- Shows from the ground whether a pole-mounted switch is open or closed, and carries the striker that works its position switches.
- It hangs from a horizontal axis and swings 28° each way in front of a plate. The plate reaches 131 mm to each side of the axis and 280 mm below it.
- Depth from the plate's face: the blade's support ends at 5 mm; the operating arm passes at 12 mm. The arm's hub, 44 mm across, turns on the axis.
- Support: an aluminium post, 20 x 10 mm, its centre 47 mm below the axis, the 20 mm side across the blade. The joint is permanent.
- Striker: behind the blade, 236 mm from the axis, held by two M3 screws side by side, 8 mm apart. It needs 2.5 mm of radial setting.
- It is thrown over with the contacts, at an estimated 7 m/s at the striker.
- Outdoors, very heavy pollution; 500 a year.

The blade is thrown over with the contacts, so it should be light. Cut from 3 mm aluminium sheet it weighs 17.55 cm³ x 2.7 = 47 g; in steel it would be nearly three times that. 5052 stands the weather and can be welded to the post.

It is a plain strip, 26 mm wide, with a pointed end. The tip lies 265 mm from the axis. At either end of the swing it stands 265 x sin 28° = 124 mm to the side, still in front of the plate, and in the middle it stays 15 mm above the plate's lower edge.

The upper end stops 27.5 mm from the axis, 5.5 mm clear of the arm's hub. The outer face lies 8 mm from the plate, which leaves 4 mm to the arm.

Two radial slots, 3.3 mm wide, take the striker's M3 screws and let it move 2.5 mm, to set how far it presses the switches. The laser cuts them with the outline.

CAD program (FreeCAD, mm):

```python
"""Pointer. Its origin lies on the arm's axis, in the blade's outer face."""

import FreeCAD as App
import Part
from FreeCAD import Vector

POINTER_T = 3
POINTER_L = 265
POINTER_W = 26
POINTER_TIP = 22
POINTER_HUB = 52
STRIKER_R = 236
STRIKER_SCREWS = 8


def slot(x, y, travel, width):
    """A slot's face along y, centred on x, y; travel is the distance between its arcs' centres."""
    r = width / 2
    top = y + travel / 2
    bottom = y - travel / 2
    edges = [
        Part.LineSegment(Vector(x + r, bottom, 0), Vector(x + r, top, 0)),
        Part.Arc(Vector(x + r, top, 0), Vector(x, top + r, 0), Vector(x - r, top, 0)),
        Part.LineSegment(Vector(x - r, top, 0), Vector(x - r, bottom, 0)),
        Part.Arc(Vector(x - r, bottom, 0), Vector(x, bottom - r, 0), Vector(x + r, bottom, 0)),
    ]
    return Part.Face(Part.Wire([e.toShape() for e in edges]))


w = POINTER_W / 2
hub_end = -POINTER_HUB / 2 - 1.5
blade = Part.Face(Part.makePolygon([
    Vector(0, -POINTER_L, 0),
    Vector(w, POINTER_TIP - POINTER_L, 0),
    Vector(w, hub_end, 0),
    Vector(-w, hub_end, 0),
    Vector(-w, POINTER_TIP - POINTER_L, 0),
    Vector(0, -POINTER_L, 0),
]))
p = blade.extrude(Vector(0, 0, POINTER_T))

corners = [e for e in p.Edges
           if abs(e.CenterOfMass.y - hub_end) < 0.01 and abs(e.CenterOfMass.z - POINTER_T / 2) < 0.01]
p = p.makeFillet(3, corners)

for x in (-STRIKER_SCREWS / 2, STRIKER_SCREWS / 2):
    # sets the position switches' travel
    p = p.cut(slot(x, -STRIKER_R, 2.5, 3.3).extrude(Vector(0, 0, POINTER_T)))

result = p
Part.show(result)
```
